Carry a power distribution board over an aluminium plate in a quadcopter, and keep the two from ever touching.

- Datum: the plate's top face, at the frame's centre; y points to the nose.
- Board: 1.6 mm thick. Its middle strip is 48 mm wide, from y = -68 to 42. Two wings reach x = ±42 between y = ±20.
- Board and plate both have M3 clearance holes at x = ±19, y = -42 and 37.
- Soldered ends stand up to 2 mm out of the board's underside.
- The plate has open windows under the wings' soldered ends, from x = 34 to 50. Leads pass down through them, so they stay clear.
- The board's underside may lie 3 to 5 mm above the plate.
- The board carries 22 V and up to 65 A for seconds. Vibration, fine sand.
- 10 a year.

A short here would stop the aircraft in the air, so the plate needs a continuous cover and not just four spacers. I print one piece in PETG, which insulates and costs no tooling.

The sheet is 50 x 112 mm and 1.2 mm thick, and widens to 68 mm under the wings. It reaches 1 mm past the board's middle strip on every side, so a loose strand at the edge still meets plastic. A plain rectangle would end at x = ±25 and leave a 9 mm strip of each wing with only the 4 mm air gap to the plate, which a loose strand or a metal chip can bridge. So between y = ±21 the sheet runs on to x = ±34 and covers both strips. It stops there because the wings' soldered ends lie over the plate's windows and need the way down free.

Four bosses, 7 mm across, lift the board to 4 mm. That leaves 2.8 mm between sheet and board, against soldered ends of 2 mm. The 3.4 mm holes run through boss and sheet, so the screws that hold the board also clamp the tray. It prints flat, bosses up, without support.

The part in build123d (millimetres):

```python
"""Board tray."""

from build123d import *

UP = (Align.CENTER, Align.CENTER, Align.MIN)
M3_CLEAR = 3.4
BOSS_D = 7  # printed bosses
PDB_HALF = [(24, -68, 2), (24, -20, 2), (42, -20, 2), (42, 20, 2), (24, 20, 2), (24, 42, 2)]
PDB_HOLES = [(x, y) for x in (-19, 19) for y in (-42, 37)]
PDB_LIFT, PDB_TRAY_T = 4, 1.2
WINDOW_X = 34  # where the plate's windows begin

with BuildPart() as tray:
    with BuildSketch():
        with Locations((0, (PDB_HALF[0][1] + PDB_HALF[-1][1]) / 2)):
            RectangleRounded(2 * PDB_HALF[0][0] + 2, PDB_HALF[-1][1] - PDB_HALF[0][1] + 2, 4)
        RectangleRounded(2 * WINDOW_X, 2 * PDB_HALF[3][1] + 2, 1)  # under the wings
    extrude(amount=PDB_TRAY_T)
    with Locations(*PDB_HOLES):
        Cylinder(BOSS_D / 2, PDB_LIFT, align=UP)
        Hole(M3_CLEAR / 2)

result = tray.part
```
